Design the shaft of a drone's outer-rotor motor. Heights count up from the arm on which the motor stands, and nothing may go below zero. Two 5 mm ball bearings sit at 3 to 7 mm and 18.5 to 22.5 mm; their inner rings are 6.8 mm outside, and the shields begin at 7.2 mm. The rotor's hub has a 5.00 mm bore from 25 to 31 mm. Above it, an adapter and a propeller with 4 mm bores reach up to 43 and 47.5 mm, and the shaft must centre both. Torque goes from rotor to propeller through screws, not through the shaft. The propeller pulls up with 30 N, and at 15 m/s airspeed it bends the shaft once a turn with an estimated 3.6 N·m. The rotor must go into its bearings without pressing through the balls. 600 a year, outdoors.

Bending that reverses every turn decides the material. On a 5 mm journal, 3.6 N·m gives 3,600 / 12.2 mm³ = 295 MPa. Stainless 420, hardened to 50 HRC and ground, should stand about 480 MPa in fatigue. That covers the plain journal, but not the sharp corner at the collar: even a 0.15 mm radius, about the most that the bearing's ring leaves room for, doubles the stress to some 590 MPa. A 5 mm shaft can crack there, so journal and seat are 6 mm, with a 0.15 mm radius at both corners of the collar. That gives 3,600 / 21.1 mm³ = 171 MPa, or some 340 MPa at the corner, which remains to be tested.

This asks for more than the brief's 5 mm parts. The designer of the motor's base is asked for 6 x 12 x 4 mm bearings (MR126ZZ) at the same heights, with 12 mm seats and spacers to suit, and the rotor's designer for a 6.00 mm hub bore with a 0.3 mm chamfer at its lower mouth, which clears the radius. The shaft fits only once both are changed.

The shaft is turned from both ends up to a 7.5 mm collar. The collar stops the rotor's hub, and rests on the upper bearing's inner ring, about 7.8 mm outside, without touching the shield. Above it, a 6.03 mm seat is pressed into the hub. Below it, the 5.99 mm journal slides into the bearings by hand.

Thrust pulls upward, so a groove 3.2 mm in diameter under the lower bearing takes an E-clip and a 0.5 mm shim. Its core sees only 30 N / 8 mm² = 4 MPa. That clip suits shafts of up to 5 mm, so the lower end is 4.99 mm; no bending reaches it. Its step lies 0.2 mm inside the bearing, so that the shim bears on the inner ring and not on the step. To reach that ring, the shim must be 7.5 mm outside, which is asked of the motor's designer.

The seat ends at 30.8 mm, so that the adapter lies on the rotor and not on the step. The 3.96 mm pilot ends at 47 mm, inside the propeller's hub.

The part in build123d (millimetres):

```python
"""Motor shaft."""

from build123d import *

SHAFT_D = 6
BEARING_W = 4
BEARING_ZS = (3, 18.5)
BEARING_TOP = BEARING_ZS[1] + BEARING_W
SHIM_T = 0.5
GROOVE_D = 3.2
GROOVE_W = 0.65
GROOVE_TOP = BEARING_ZS[0] - SHIM_T
SHAFT_FROM, SHAFT_TO, JOURNAL_D, SHAFT_COLLAR_D, SHAFT_SEAT_D, PILOT_D = 0.6, 47, 5.99, 7.5, 6.03, 3.96  # the journal slides into the bearings by hand
END_D, END_TOP = 4.99, BEARING_ZS[0] + 0.2  # the shim lies on the lower bearing, clear of the shaft's step
COLLAR_CORNER = 0.15  # radius at both ends of the collar, against fatigue
BELL_TOP = 31
BELL_HUB_Z = 25
SHAFT_SEAT_TOP, SHAFT_SEAT_EDGE = BELL_TOP - 0.2, 0.15  # the adapter lies on the bell, clear of the shaft's step
ON = (Align.CENTER, Align.CENTER, Align.MIN)
SHAFT_STEPS = ((END_D, SHAFT_FROM, END_TOP), (JOURNAL_D, END_TOP, BEARING_TOP), (SHAFT_COLLAR_D, BEARING_TOP, BELL_HUB_Z), (SHAFT_SEAT_D, BELL_HUB_Z, SHAFT_SEAT_TOP), (PILOT_D, SHAFT_SEAT_TOP, SHAFT_TO))

with BuildPart() as shaft:
    for d, z0, z1 in SHAFT_STEPS:
        with Locations((0, 0, z0)):
            Cylinder(d / 2, z1 - z0, align=ON)
    chamfer([shaft.edges().sort_by(Axis.Z)[k] for k in (0, -1)], 0.3)
    steps = shaft.faces().filter_by(Plane.XY).sort_by(Axis.Z)
    chamfer([edge for k in (1, -2) for edge in steps[k].outer_wire().edges()], SHAFT_SEAT_EDGE)
    fillet(shaft.edges().filter_by(GeomType.CIRCLE).filter_by_position(Axis.Z, BEARING_TOP - 0.01, BELL_HUB_Z + 0.01).sort_by(SortBy.RADIUS)[:2], COLLAR_CORNER)
    with BuildSketch(Plane.XY.offset(GROOVE_TOP)):
        Circle(SHAFT_D)
        Circle(GROOVE_D / 2, mode=Mode.SUBTRACT)
    extrude(amount=-GROOVE_W, mode=Mode.SUBTRACT)

result = shaft.part
```
